Please design the petals for a robot's flower head, all in one piece. They must read as a flower across a classroom, at least 35 mm wide.

Work from the flower's axis. Behind the piece is a cup Ø11.5 mm with a hollow face of about 30.5 mm radius. A peg of Ø3.0 mm, with a flat 1.0 mm from its axis on the lower side, comes through the middle. A round cap of Ø12.6 mm closes the front. Two small rests on the robot's neck touch the back 15.5 mm below the axis and 3.6 mm to either side. The box that the robot must fit leaves 25 mm of radius.

Fingers will push a petal's tip with 1 N. It lives indoors, often in full sun. We are making a single robot, so one piece.

Five petals are cut from one shallow bowl of 30 mm radius, so the back fits the cup and the two rests. The tips lie 21.7 mm from the axis. That gives a flower 42 mm wide, above the 35 mm asked and inside the 25 mm radius.

A single piece pays for no mould, so it is PA12, printed in powder as an open bowl and lacquered.

The wall is 1 mm. The notches between petals stop about 10 mm from the axis, which leaves each root at least 10.6 mm wide. With 1 N at the tip, about 17 mm from the cap's edge, that width sees 17 / (10.6 × 1² / 6) = 10 MPa, under a quarter of yield. The notches have a 0.5 mm radius and the rims are rounded 0.4 mm.

The hole is Ø3.3 with a flat, so the ring goes on the peg one way round, with two petals at the rests.

The part in FreeCAD (millimetres):

```python
"""Petal ring. Five petals cut from one shallow bowl.
The flower's axis is z, with its front toward +z and its lower side toward +y; the origin is the middle of the wall."""

import FreeCAD as App
import Part
from FreeCAD import Vector
from math import atan2, cos, hypot, radians, sin, sqrt

FIT = 0.15  # play on each side of the peg, which glue fills
PETALS = 5
BOWL_R, PETAL_T = 30.0, 1.0
PETAL_AT, PETAL_R = 15.1, 6.6  # centre and radius of a petal's round end
NOTCH_AT, NOTCH_R, PETAL_EDGE = 9.0, 0.5, 0.4
PEG_D = 3.0
PEG_FLAT = 1.0


def flat_round(d, flat):
    """A round with one flat, toward +y, that clocks it."""
    x = sqrt((d / 2) ** 2 - flat**2)
    left, right = Vector(-x, flat, 0), Vector(x, flat, 0)
    arc = Part.Arc(left, Vector(0, -d / 2, 0), right).toShape()
    return Part.Face(Part.Wire([arc, Part.makeLine(right, left)]))


half = 180 / PETALS
notch = (NOTCH_AT * sin(radians(half)), -NOTCH_AT * cos(radians(half)))

# A petal's sides are arcs that leave its round end along y and meet the next petal at the notch
dx, dy = PETAL_R - notch[0], notch[1] + PETAL_AT
side_r = (dx**2 + dy**2) / (2 * dx)
turn = atan2(dy, side_r - dx) / 2
middle = (PETAL_R - side_r + side_r * cos(turn), -PETAL_AT + side_r * sin(turn))
petal = [
    Part.Arc(Vector(-notch[0], notch[1], 0), Vector(-middle[0], middle[1], 0), Vector(-PETAL_R, -PETAL_AT, 0)).toShape(),
    Part.Arc(Vector(-PETAL_R, -PETAL_AT, 0), Vector(0, -PETAL_AT - PETAL_R, 0), Vector(PETAL_R, -PETAL_AT, 0)).toShape(),
    Part.Arc(Vector(PETAL_R, -PETAL_AT, 0), Vector(middle[0], middle[1], 0), Vector(notch[0], notch[1], 0)).toShape(),
]
outline = Part.Wire(
    [edge.rotated(Vector(0, 0, 0), Vector(0, 0, 1), i * 360 / PETALS) for i in range(PETALS) for edge in petal]
)
prism = Part.Face(outline).translated(Vector(0, 0, -PETAL_T)).extrude(Vector(0, 0, BOWL_R / 2))
notches = [
    e
    for e in prism.Edges
    if e.BoundBox.ZLength > 1 and abs(hypot(e.CenterOfMass.x, e.CenterOfMass.y) - NOTCH_AT) < 0.01
]
prism = prism.makeFillet(NOTCH_R, notches)

# The ball lies on its side, which keeps its poles and seam off the petals
ball = Part.makeSphere(BOWL_R + PETAL_T / 2)
ball.Placement = App.Placement(Vector(0, 0, BOWL_R), App.Rotation(Vector(0, 1, 0), -90))
blank = ball.common(prism)

skin = [face for face in blank.Faces if isinstance(face.Surface, Part.Sphere)][0]
ring = skin.makeOffsetShape(-PETAL_T, 1e-5, fill=True)
bowl_faces = sorted(ring.Faces, key=lambda face: face.Area)[-2:]
ring = ring.makeFillet(PETAL_EDGE, [edge for face in bowl_faces for edge in face.Edges])

hole = flat_round(PEG_D + 2 * FIT, PEG_FLAT + FIT)
hole = hole.translated(Vector(0, 0, -2 * PETAL_T)).extrude(Vector(0, 0, 4 * PETAL_T))

result = ring.cut(hole)
Part.show(result)
```
